- The beam between the two wheels of a concrete screed. It encloses both wheel drives and hangs under the frame.
- Datum: the axle line at mid-width. End plates that carry the wheel bearings join it 556 mm out on each side.
- Two frame rails, 40 mm wide, lie at 380 mm on each side. Their undersides are 78 mm above the axle.
- Inside, on the axle line: a reducer 115 mm across from 269 to 474 mm out, and an 80 mm square motor inboard of it. The motor's plugs reach 55 mm to the rear.
- Four motor cables leave upward through a 50 mm gland near the middle.
- The drives must be reachable from below, and then be closed off from splash.
- Each wheel, 608 mm out, carries 1.56 kN, and 1.24 kN sideways at the floor, 330 mm below the axle.
- 60 a year.

Access from below suggests a channel with its open side down, closed by a separate pan. I fold it from 3 mm S235, 200 mm wide and 156 mm high.

The width comes from the frame bolts. They stand 78 mm from the axle line, so they pass beside the reducer, and their 25 mm washers still lie flat inside the bend.

The worst moment is at the rails: 1.56 × 228 + 1.24 × 330 = 765 N m. The open section carries it at about 21 MPa on its lower edges, so 3 mm is ample in bending and also welds well to the end plates.

The gland's hole is 48 mm behind the axle line, between the motors. Four 7.5 mm holes along each side, 18 mm above the edge, take the pan's screws.

The part in CadQuery (millimetres):

```python
"""Axle housing."""

import cadquery as cq

HOUSING_W, HOUSING_H, HOUSING_T, HOUSING_END, END_PLATE_T = 200, 156, 3, 564, 8
HOUSING_HALF = HOUSING_END - END_PLATE_T
COVER_SCREW_X = (-510, -170, 170, 510)
COVER_SCREW_UP = 18
AXLE_BOLT_Y = 78
SPLIT_GLAND_D = 50
MOTOR_GLAND_Y = 48
RAIL_X = 380
CLEARANCE = {3: 3.4, 4: 4.5, 5: 5.5, 6: 6.6, 8: 9, 10: 11, 12: 13.5}

h = HOUSING_H / 2
inside = (
    cq.Workplane("XY")
    .box(2 * HOUSING_HALF, HOUSING_W - 2 * HOUSING_T, HOUSING_H - HOUSING_T)
    .edges("|X and >Z")
    .fillet(HOUSING_T + 1)
    .translate((0, 0, -HOUSING_T / 2))
)
part = (
    cq.Workplane("XY")
    .box(2 * HOUSING_HALF, HOUSING_W, HOUSING_H)
    .edges("|X and >Z")
    .fillet(2 * HOUSING_T + 1)
    .cut(inside)
)
part = (
    part.faces(">Z")
    .workplane(origin=(0, 0, 0))
    .rect(2 * RAIL_X, 2 * AXLE_BOLT_Y, forConstruction=True)
    .vertices()
    .hole(CLEARANCE[10] + 1, HOUSING_T)
)
part = (
    part.faces(">Z")
    .workplane(origin=(0, 0, 0))
    .pushPoints([(0, MOTOR_GLAND_Y)])
    .hole(SPLIT_GLAND_D + 0.4, HOUSING_T)
)
part = (
    part.faces("<Y")
    .workplane(origin=(0, 0, 0))
    .pushPoints([(x, COVER_SCREW_UP - h) for x in COVER_SCREW_X])
    .hole(7.5, HOUSING_W)
)

result = part
```
